In a centrifuge, this part joins the motor to three rubber buffers, on which the motor may sway up to 4 mm when the rotor is loaded unevenly. Measured from the motor's axis, the buffers, 15 mm across with M4 studs pointing up, stand at radius 48 mm at 90°, 210° and 330°; the motor, 57 mm across, stands on top with M4 threads 8 mm deep at radius 20 mm and the same angles, and an earth strap needs an M4 press-in stud at x 34, y 20. Motor and loaded rotor weigh 2.3 kg, and 2,000 plates are wanted a year in a dry electronics space.

The rubber should do all the moving, so the plate only has to be stiff and flat. I take 3 mm galvanised steel, laser cut with no bends; at 2,000 a year a press tool isn't worth having.

A disc 61 mm across supports the motor's whole base. Three arms, 18 mm wide, run out to the buffers. At rest each carries about 7.5 N, and where it leaves the disc the stress is 7.5 x 17.5/27 = 5 MPa, which leaves plenty for swaying.

All six screw holes are 4.5 mm, so M4 studs and screws drop in without forcing the buffers sideways. An M4 x 8 screw from below still enters the motor by 5 mm. A fourth tongue, 16 mm wide, carries the earth stud in a 4 mm hole, out beyond the motor's side where a ring terminal and nut have room.

The model, in OpenSCAD:

```openscad
// Motor plate.

$fn = 96;

BIG_CLEAR = 4.5;
MOTOR_D = 57;
MOTOR_SCREW_R = 20;
ISOLATOR_R = 48;
MOTOR_PLATE_T = 3;
MOTOR_EARTH_AT = [34, 20];
ISOLATORS = [for (a = [90, 210, 330]) ISOLATOR_R * [cos(a), sin(a)]];
MOTOR_SCREWS = [for (a = [90, 210, 330]) MOTOR_SCREW_R * [cos(a), sin(a)]];

module holes(spots, d) {
    for (p = spots)
        translate(p) circle(d = d);
}

// A round-ended arm from the plate's centre to a point
module arm(to, width) {
    rotate(atan2(to[1], to[0]))
        hull() {
            circle(d = width);
            translate([norm(to), 0]) circle(d = width);
        }
}

module motor_plate_plan() {
    difference() {
        union() {
            circle(MOTOR_D / 2 + 2);
            for (p = ISOLATORS)
                arm(p, 18);
            arm(MOTOR_EARTH_AT, 16);
        }
        holes(concat(ISOLATORS, MOTOR_SCREWS), BIG_CLEAR);
        holes([MOTOR_EARTH_AT], 4);
    }
}

linear_extrude(MOTOR_PLATE_T) motor_plate_plan();
```
